We need the main shell of a switchgear box for a rail cart. Two flat end sheets, a front frame 616 × 320 mm and 5 mm thick, and a cable-entry plate are made separately and welded to it. Datum: the middle of its back, with U along the cart and V up.

It hangs on two upright rails by four M8 screws at U ±262, V ±130. Inside, a 504 × 220 mm panel centred at V −28 stands on four 7.1 mm press-in pillars, 480 × 206 apart; its devices reach 132 mm from the back. Ten cables leave through the back at V 120, between U −215 and 215, into a slot in the girder. An M6 earth stud goes at U −250, V 102.

Everything must fit a side opening 640 long and 343 high, with 165 mm of depth at the lower edge. Contents weigh about 10 kg. Dust and splashes stay out. 30 a year.

Dust and splashes call for few seams. Back, roof and floor are therefore one piece of 2 mm DC01, laser-cut flat and folded twice, which leaves the ends, the front and the entry plate to weld. At 30 a year, folding needs no special tools.

The shell is 556 mm long, so two 2 mm end sheets bring it to 560. The front frame stands out 28 mm beyond each end; at 616 it still passes the 640 opening, with 12 mm to spare at each end. It is 320 high. Roof and floor are 145 deep; with the 5 mm front frame that makes 150, which clears the 132 mm devices and leaves 15 mm for a lid.

A 440 × 46 mm slot at V 120 opens the back for all ten cables. The separate entry plate covers it from behind, since 2 mm sheet is too thin to thread for glands.

Four 9 mm holes take the mounting screws. The pillars' holes are 7.1 mm and the earth stud's 6 mm, so these parts press in.

The part in FreeCAD (millimetres):

```python
"""Control box. Back, roof and floor in one; its back on z = 0. Ends, rim and gland plate are seal-welded on all round."""

import FreeCAD as App
import Part
from FreeCAD import Vector

cabinet_w, cabinet_h, cabinet_depth, cabinet_t, cabinet_r = 560, 320, 150, 2, 2
rim_t = 5
cabinet_screw_pitch = (524, 260)
gland_v = 120
gland_plate_size = (470, 60, 5)
panel_v = -28
standoff_pitch = (480, 206)
clearance = {4: 4.5, 5: 5.5, 6: 6.6, 8: 9, 10: 11, 12: 13.5, 16: 17.5, 20: 22}


def grid(pitch):
    return [(sx * pitch[0] / 2, sy * pitch[1] / 2) for sy in (-1, 1) for sx in (-1, 1)]


def rounded_block(length, half, bottom, top, r):
    """A block along x, its two long bottom edges rounded."""
    block = Part.makeBox(length, 2 * half, top - bottom, Vector(-length / 2, -half, bottom))
    edges = [e for e in block.Edges
             if abs(e.CenterOfMass.z - bottom) < 1e-4 and abs(abs(e.CenterOfMass.y) - half) < 1e-4]
    return block.makeFillet(r, edges)


def tray(length, half, depth, t, r):
    """A bent U along x, its floor on z = 0."""
    outside = rounded_block(length, half, 0, depth, r + t)
    inside = rounded_block(length + 10, half - t, t, depth + 10, r)
    return outside.cut(inside)


def slot(length, width, height, x, y):
    """A slot along x with round ends, centred on (x, y), standing on z = 0."""
    r = width / 2
    s = length / 2 - r
    a, b = Vector(x - s, y - r, 0), Vector(x + s, y - r, 0)
    c, d = Vector(x + s, y + r, 0), Vector(x - s, y + r, 0)
    wire = Part.Wire([
        Part.LineSegment(a, b).toShape(),
        Part.Arc(b, Vector(x + s + r, y, 0), c).toShape(),
        Part.LineSegment(c, d).toShape(),
        Part.Arc(d, Vector(x - s - r, y, 0), a).toShape(),
    ])
    return Part.Face(wire).extrude(Vector(0, 0, height))


wall_depth = cabinet_depth - rim_t
standoffs = [(x, y + panel_v) for x, y in grid(standoff_pitch)]
gland_slot = (gland_plate_size[0] - 30, gland_plate_size[1] - 14)
earth_stud_at = (-250, 102)
cabinet_holes = [(clearance[8], grid(cabinet_screw_pitch)), (7.1, standoffs), (6, [earth_stud_at])]

part = tray(cabinet_w - 2 * cabinet_t, cabinet_h / 2, wall_depth, cabinet_t, cabinet_r)
part = part.cut(slot(*gland_slot, cabinet_t, 0, gland_v))
for d, places in cabinet_holes:
    for x, y in places:
        part = part.cut(Part.makeCylinder(d / 2, cabinet_t + 2, Vector(x, y, -1)))

result = part.removeSplitter()
Part.show(result)
```
